The right hand's little finger steadies a trumpet by a hook on top of the leadpipe. We make 3,000 a year.

Datum: the rear face of the sleeve on the leadpipe's front end. The pipe is 12.46 mm outside there and narrows by 0.0125 mm per millimetre toward the mouthpiece. A saddle at the pipe's side begins 44.5 mm behind the datum; keep the hook's foot between the two. The pipe's wall is only 0.5 mm, and the hook is soft-soldered to it.

The finger, up to 18 mm thick, enters from the front and pulls toward the mouthpiece with up to 50 N. It must slip out quickly. Sweat and polish are daily.

I shape the hook as a strip rising from a long foot. The curve has a centreline radius of 11.5 mm and turns through 140°, which leaves 20.4 mm inside for an 18 mm finger and stays open at the front. The end flicks outward on a 4 mm radius, so the finger meets no edge.

The strip is 5.3 x 2.6 mm with rounded corners. At its root the pull has a lever of 11.5 mm: 575 N mm over 5.5 mm³ is about 105 MPa. That is close to the limit for cast brass, so the first castings need a pull test.

The foot is a leaf 8 mm wide, 1.2 mm thick and 35 mm long, hollowed to the pipe's taper, which spreads the load over the thin wall. Lost-wax casting in CC754S brass makes strip, foot and hollow in one piece, ready for tumbling and silver plating.

The part in FreeCAD (millimetres):

```python
"""Hook. The pipe's axis is y, which runs toward the front; the brief's datum lies at y = 77, and the hook rises along +x."""

import math

import FreeCAD as App
import Part
from FreeCAD import Vector

TUBE = 12.5
LAP, BUTT = 3, 0.2  # depth of a soldered socket; the gap there behind a pressed end
MOUTH_Y = -160
RECEIVER_L = 45
SLEEVE_Y = 77
PIPE_LAP = 5
LEADPIPE = [(MOUTH_Y + RECEIVER_L - PIPE_LAP + BUTT, 10), (SLEEVE_Y + LAP - BUTT, TUBE)]  # (y, outside)
HOOK_Y, HOOK_R, HOOK_W = 62, 11.5, 5.3
HOOK_T = 2.6
FLANGE_T = 1.2
FLANGE_W = 8


def between(stations, y):
    """The diameter at y of a taper through two (y, diameter) stations."""
    (y0, d0), (y1, d1) = stations
    return d0 + (d1 - d0) * (y - y0) / (y1 - y0)


def tube_body(stations, grow=0):
    """The solid taper through two (y, diameter) stations."""
    (y0, d0), (y1, d1) = stations
    cone = Part.makeCone(d0 / 2 + grow, d1 / 2 + grow, y1 - y0, Vector(0, y0, 0), Vector(0, 1, 0))
    return cone.rotated(Vector(0, 0, 0), Vector(0, 1, 0), 180)  # seam at -x, clear of the foot


def flange(host, y0, y1):
    """A leaf-shaped foot that lies on the tube whose stations are host."""
    ends = [(y, between(host, y)) for y in (y0 - 1, y1 + 1)]
    tip, side = (y1 - y0) / 5, FLANGE_W / 2
    outline = Part.makePolygon([
        Vector(0, y, z)
        for y, z in [
            (y0, 0), (y0 + tip, -side), (y1 - tip, -side),
            (y1, 0), (y1 - tip, side), (y0 + tip, side), (y0, 0),
        ]
    ])
    leaf = Part.Face(outline).extrude(Vector(20, 0, 0))
    shoulders = [
        e for e in leaf.Edges
        if abs(e.tangentAt(e.FirstParameter).x) > 0.99 and abs(e.CenterOfMass.z) > side - 0.001
    ]
    leaf = leaf.makeFillet(1.5 * tip, shoulders)
    return leaf.common(tube_body(ends, FLANGE_T)).cut(tube_body(ends))


HOOK_FOOT = (HOOK_Y - 22, SLEEVE_Y - 2)
HOOK_ROOT = between(LEADPIPE, HOOK_Y) / 2 + (FLANGE_T + HOOK_T) / 2
LIP_R = 4


def polar(center, radius, angle):
    """The point at an angle in degrees on a circle."""
    a = math.radians(angle)
    return Vector(center.x + radius * math.cos(a), center.y + radius * math.sin(a), 0)


def rounded_section(center, width, height, radius):
    """A rectangle with round corners, square to y."""
    arcs = []
    for start, sx, sz in [(0, 1, 1), (90, -1, 1), (180, -1, -1), (270, 1, -1)]:
        corner = center + Vector(sx * (width / 2 - radius), 0, sz * (height / 2 - radius))
        points = []
        for angle in (start, start + 45, start + 90):
            a = math.radians(angle)
            points.append(corner + Vector(radius * math.cos(a), 0, radius * math.sin(a)))
        arcs.append(Part.Arc(*points))
    edges = []
    for arc, following in zip(arcs, arcs[1:] + arcs[:1]):
        edges.append(arc.toShape())
        edges.append(Part.LineSegment(arc.EndPoint, following.StartPoint).toShape())
    return Part.Wire(edges)


bend_center = Vector(HOOK_ROOT + HOOK_R, HOOK_Y, 0)
lip_center = polar(bend_center, HOOK_R + LIP_R, -40)

top = Vector(HOOK_ROOT, HOOK_Y + 6, 0)
bend_start = Vector(HOOK_ROOT, HOOK_Y, 0)
bend_end = polar(bend_center, HOOK_R, 320)
path = Part.Wire([
    Part.LineSegment(top, bend_start).toShape(),
    Part.Arc(bend_start, polar(bend_center, HOOK_R, 250), bend_end).toShape(),
    Part.Arc(bend_end, polar(lip_center, LIP_R, 107.5), polar(lip_center, LIP_R, 75)).toShape(),
])

section = rounded_section(top, HOOK_T, HOOK_W, 0.7)

hook = path.makePipeShell([section], True, False).fuse(flange(LEADPIPE, *HOOK_FOOT)).removeSplitter()

result = hook
Part.show(result)
```
